Two kicking levers of a soccer robot hang side by side, 36 mm apart, on this part, which slides sideways by 36 mm to bring one or the other in front of a plunger. Take the plunger's centreline as datum. Two self-aligning bearings carry the part, centred 54.2 mm to the left and 58.2 mm to the right, in brackets whose outer faces lie 62.2 mm out on each side. A spacer between the levers and a set collar outside each, 8 mm wide and held to the part by its set screw, make the levers travel with it. All bores, in bearings and levers, measure 8.01 mm once fitted. A servo pushes and pulls at the left end through a joint with an M4 stud 8 mm long. Allow for the plunger's full 1,100 N on the datum line, as if none of it reached the ball. Yearly need: three.

The load decides the material. With 1,100 N between bearings 112.4 mm apart, the bending moment is 1,100 x 54.2 x 58.2 / 112.4 = 30.9 N m, which is about 630 MPa in an 8 mm shaft. Plain carbon steel bar would stay bent. 42CrMo4, bought hardened and tempered, yields at about 900 MPa.

The diameter is ground to 7.95 mm, which leaves 0.06 mm of play in the bores, so it slides freely. It is ground after the ends are worked, then blackened.

The length of 168.4 mm is the 124.4 mm over the brackets, the 36 mm of travel, and 4 mm to spare at each end, so both bearings stay filled wherever the shaft stands. An M4 thread 10 mm deep in one end takes the stud. Both ends have 0.5 mm chamfers so that they enter the bearings without scraping them.

The part in build123d (millimetres):

```python
"""Lever shaft.

z runs to the right from the tapped left end, which stands 102.2 left of the plunger's centreline when the shaft is fully left.
"""

from math import radians, tan
from build123d import *

PITCH = {2: 0.4, 3: 0.5, 4: 0.7, 5: 0.8, 6: 1.0, 8: 1.25, 12: 1.75}
LEAD_IN = 0.5
LEVER_A = 12
LEVER_PITCH = 36
SHAFT_BAR, SHAFT_OVER, SET_COLLAR, LEVER_PLAY = 8, 4, (16, 8), 0.2
SHAFT_D = SHAFT_BAR - 0.05
BRACKET_Y = LEVER_PITCH + LEVER_A / 2 + LEVER_PLAY + SET_COLLAR[1]
SHAFT_L = 2 * (BRACKET_Y + LEVER_A + SHAFT_OVER) + LEVER_PITCH


def lathed(points):
    """The solid of a half section (radius, z) about z."""
    return Solid.revolve(Face(Wire.make_polygon([(r, 0, z) for r, z in points])), 360, Axis.Z)


def drill_point(d):
    return d / 2 / tan(radians(59))


class Tapped(BasePartObject):
    """A blind metric thread, down from the surface, with its tapping hole three pitches deeper."""

    def __init__(self, d, depth):
        core, floor = (d - PITCH[d]) / 2, -depth - 3 * PITCH[d]
        section = [(0, d), (d / 2, d), (d / 2, -depth), (core, -depth), (core, floor), (0, floor - drill_point(2 * core))]
        super().__init__(lathed(section), mode=Mode.SUBTRACT)


UP = (Align.CENTER, Align.CENTER, Align.MIN)
FLIP = Rot(180, 0, 0)

with BuildPart() as shaft:
    Cylinder(SHAFT_D / 2, SHAFT_L, align=UP)
    chamfer(shaft.edges().filter_by(GeomType.CIRCLE), LEAD_IN)
    with Locations(FLIP):
        Tapped(4, 10)

result = shaft.part
```
